- Closes the rear end of a pipe crawler's hull, carries its rear fittings and takes the recovery pull.
- Hull end: 94 wide, 94 high, top corners cut 10 × 45°. Heights below are from its underside.
- Opening: 70 wide, from 5 to 74 high, corner radius 5. M4 threads, 10 deep, lie 41 either side of centre at heights 13 and 78.
- Fittings to place: tether connector (M16 × 1, 10 long, body 20 across, with a hexagon 22 across flats and 4 high at its foot); rear camera (M16 × 1, 18 long, flange 22); fill valve (M8 × 1, 8 long), open to the hull's air; eye bolt (M10, 17 long, ring 45 across).
- The eye must turn without touching the connector.
- Load: 2,000 N straight back on the eye.
- Under sewage, IP68, with 0.3 bar inside.
- 150 a year.

The pull decides where the eye goes: at height 13, level with the lower screws. Those two then take 1,000 N each, or 114 MPa in an M4, and the upper pair isn't prised.

The tail is milled from 25 mm 6061-T6 plate in three set-ups, and is 20 mm thick, or 22 with its pilot. The eye's thread runs through solid metal. Above it a pocket leaves an 8 mm wall, so the connector's thread comes right through and the valve opens into the hull.

The connector sits 33 above the eye. The ring sweeps 22.5 and the connector's body has a radius of 10, so even a plug as wide as the body clears the ring by 0.5. The hexagon's corners reach 12.7, but only within 4 of the tail's face, where the eye reaches less than 13. Camera and valve lie higher, 22 either side of centre.

A 2 mm pilot, 0.1 smaller all round than the opening, centres the tail. A groove 2 wide and 1.15 deep round it takes a 1.5 mm O-ring, and each fitting has a ring groove of the same depth. The screw heads are sunk 8 deep. Two shallow grooves cross the top.

CAD program (CadQuery, mm):

```python
"""Tail. x runs rearward from the crawler's middle axle, and z up from the ground: the hull's underside is at z = 13, so take 13 off z for the brief's heights."""

import cadquery as cq

CLEAR = {1.6: 1.8, 2: 2.3, 2.5: 2.8, 3: 3.4, 4: 4.5, 5: 5.5}
SEAL_W, SEAL_DEEP = 2, 1.15  # groove for a 1.5 mm O-ring cord
HULL_REAR = 155
HULL_HALF = 47
HULL_BOTTOM = 13
DECK_TOP = 107
SHOULDER = 10
BAY_HALF = 35
BAY_FLOOR = 18
PORT_TOP = 87
PORT_R = 5
SCREW_Y = 41
TAIL_SCREWS = [(s * SCREW_Y, z) for z in (91, 26) for s in (-1, 1)]
TAIL_END, TAIL_SEAM = 175, 0.8
TETHER_Z, TOW_Z, REAR_CAMERA_AT, VALVE_AT = 59, 26, (-22, 76), (22, 76)  # the tow eye's ring turns clear of the connector
TAIL_PORTS = [(16, (0, TETHER_Z)), (16, REAR_CAMERA_AT), (8, VALVE_AT), (10, (0, TOW_Z))]  # thread and place


def across(x):
    """A workplane across the hull at x, with y and z as its axes."""
    return cq.Workplane("YZ", origin=(x, 0, 0))


def oblong(u0, u1, v0, v1, r):
    return (
        cq.Sketch()
        .push([((u0 + u1) / 2, (v0 + v1) / 2)])
        .rect(u1 - u0, v1 - v0)
        .reset()
        .vertices()
        .fillet(r)
        .reset()
    )


def hull_section(plane):
    top = HULL_HALF - SHOULDER
    return plane.polyline([(-HULL_HALF, HULL_BOTTOM), (HULL_HALF, HULL_BOTTOM), (HULL_HALF, DECK_TOP - SHOULDER), (top, DECK_TOP), (-top, DECK_TOP), (-HULL_HALF, DECK_TOP - SHOULDER)]).close()


def port(by):
    """The hull's open end, grown by that much all round."""
    return oblong(-BAY_HALF - by, BAY_HALF + by, BAY_FLOOR - by, PORT_TOP + by, PORT_R + by)


def end_cap_seat(body, x, way):
    """The pilot that enters the hull's open end, and the O-ring groove round it."""
    pilot = across(x).placeSketch(port(-0.1)).extrude(way * 2)
    groove = (
        across(x).placeSketch(port(0.8 + SEAL_W)).extrude(-way * SEAL_DEEP)
        .cut(across(x).placeSketch(port(0.8)).extrude(-way * SEAL_DEEP))
    )
    return body.union(pilot).cut(groove)


length = TAIL_END - HULL_REAR
tail = hull_section(across(HULL_REAR)).extrude(length).faces("<X").edges().chamfer(TAIL_SEAM)
tail = tail.cut(
    cq.Workplane("XY", origin=(HULL_REAR + length / 2, 0, DECK_TOP))
    .pushPoints([(0, -15), (0, 15)])
    .rect(length, 2 * 2.1)
    .extrude(-3)
)

# Pocket, and threads for the M16 x 1 connector and camera, M8 x 1 valve and M10 tow eye
tail = end_cap_seat(tail, HULL_REAR, -1)
tail = tail.cut(across(HULL_REAR - 2).placeSketch(oblong(-31, 31, 37, 84.5, 6)).extrude(14))
for d, at in TAIL_PORTS:
    tail = tail.copyWorkplane(across(TAIL_END)).pushPoints([at]).cboreHole(d, d + 2 * SEAL_W, SEAL_DEEP)
tail = tail.copyWorkplane(across(TAIL_END)).pushPoints(TAIL_SCREWS).cboreHole(CLEAR[4], 8, length - 12)

result = tail
```
